- Insulates the 10 kV winding of an oil-filled transformer from the 400 V winding inside it.
- Datum: the common axis of both windings.
- Inner winding: 272 mm outside diameter. Outer winding: 296 mm bore.
- Both are 460 mm high and stand between two pressboard plates, which also locate the barrier. Round the axis, each plate's face has six radial oil grooves, 20 mm wide and 8 mm deep, which cross the ends of both windings and of the barrier.
- Test voltage between the windings: 75 kV impulse.
- Oil must be able to wet and pass both faces. It may reach 105 °C.
- Needed: 360 a year.

There are 12 mm between the windings. Filled solid, they would leave no oil passage; left open, they would be one wide oil gap, which breaks down at a lower stress than narrow ones. So a tube with a 6 mm wall stands in the middle, 278 mm bore and 290 mm outside, with 3 mm of oil on either side.

It is wound from insulating sheet on a mandrel and cut to length. That gives a seamless wall of any diameter without a mould, in a material that soaks up oil and stands its heat.

The full 460 mm height lets the plates hold both ends, so no fixing pierces the wall. The price is at those ends: the path along each plate from winding to winding is only the same 12 mm. Where the plates' grooves let the oil in and out past the wall, those 12 mm are open oil that nothing divides. The impulse test has to prove it.

The part in CadQuery (millimetres):

```python
"""Coil barrier."""

import cadquery as cq

WINDOW_H = 520
COIL_PLATE_T = 30
COIL_H = WINDOW_H - 2 * COIL_PLATE_T
COIL_BARRIER = (278, 290)


def ring(bore, outside, height):
    return cq.Workplane("XY").circle(outside / 2).circle(bore / 2).extrude(height)


result = ring(*COIL_BARRIER, COIL_H)
```
